Needed: 50,000 a year of the shaft that carries drive from a small robot's gearbox to its right track sprocket. Distances run outward from the hull's middle plane, which the shaft may not cross. Two plastic bushes, 2.1 mm in bore, support it at 3.6 and 26.4 mm. The output gear's hub spans 13.3 to 19.7 mm; it has a 1.97 mm bore with a recess 3.3 across and 0.9 deep at each end, and is pressed on from the inner end to a definite position. The sprocket has a blind 1.97 mm bore that ends at 43.5 mm, and is pressed on last, with the gearbox closed and the inner end backed up. The track pulls sideways with up to 5 N at 39.5 mm, and the torque reaches 48 mN m at stall. Indoor use, greased bushes.

The bushes set a 2 mm shaft. The track's 5 N acts 13.1 mm beyond the outer bush, so bending is 66 N mm and the stress 66 / 0.785 = 84 MPa, which is light work for steel.

The gear needs a positive stop. I put a collar 3.2 mm across and 0.8 long at 17.3 mm from the inner end, where it sinks into the recess of the gear's hub and takes no room in the case. It also carries an inward push from the track straight into the gear.

Turning that collar from bar would waste about 60 % of the section along the whole length. Heading it from 2 mm wire takes only about 1.25 mm of extra wire, so it is cold headed in C10C and nickel plated. Knurling for the two presses follows on this plain form.

At 42 mm long the shaft reaches the bottom of the sprocket's bore, and its inner end stands 2.1 mm out of the bush for backing. Both ends are pointed by 0.3 mm to enter the presses.

The model, in FreeCAD:

```python
"""Right output shaft."""

import FreeCAD as App
import Part
from FreeCAD import Vector

OUTPUT_HUB_Z = (-4, 2.4)
SHAFT_D = 2
SHAFT_LONG = 42
SHAFT_FROM = 1.5
SHAFT_POINT = 0.3
COLLAR_D, COLLAR_LONG, COLLAR_SINK = 3.2, 0.8, 0.9  # the output gear is pressed up to this collar, which sinks in its hub
SEAMS = {"right": -17.3, "left": 11.6}


def turned(points):
    """Revolves an outline of (radius, z) points about z."""
    outline = Part.makePolygon([Vector(r, 0, z) for r, z in points + points[:1]])
    return Part.Face(outline).revolve(Vector(0, 0, 0), Vector(0, 0, 1), 360)


def gear_seat(name):
    """From an output shaft's inner end to the collar behind its gear. The cases are alike, so this differs from side to side."""
    return max(abs(SEAMS[name] - z) for z in OUTPUT_HUB_Z) - COLLAR_SINK - SHAFT_FROM


def shaft_outline(name):
    """(radius, z) points of an output shaft, from its inner end."""
    r, collar, seat = SHAFT_D / 2, COLLAR_D / 2, gear_seat(name)
    return [(0, 0), (r - SHAFT_POINT, 0), (r, SHAFT_POINT), (r, seat), (collar, seat), (collar, seat + COLLAR_LONG), (r, seat + COLLAR_LONG),
            (r, SHAFT_LONG - SHAFT_POINT), (r - SHAFT_POINT, SHAFT_LONG), (0, SHAFT_LONG)]


shaft = turned(shaft_outline("right"))

result = shaft
Part.show(result)
```
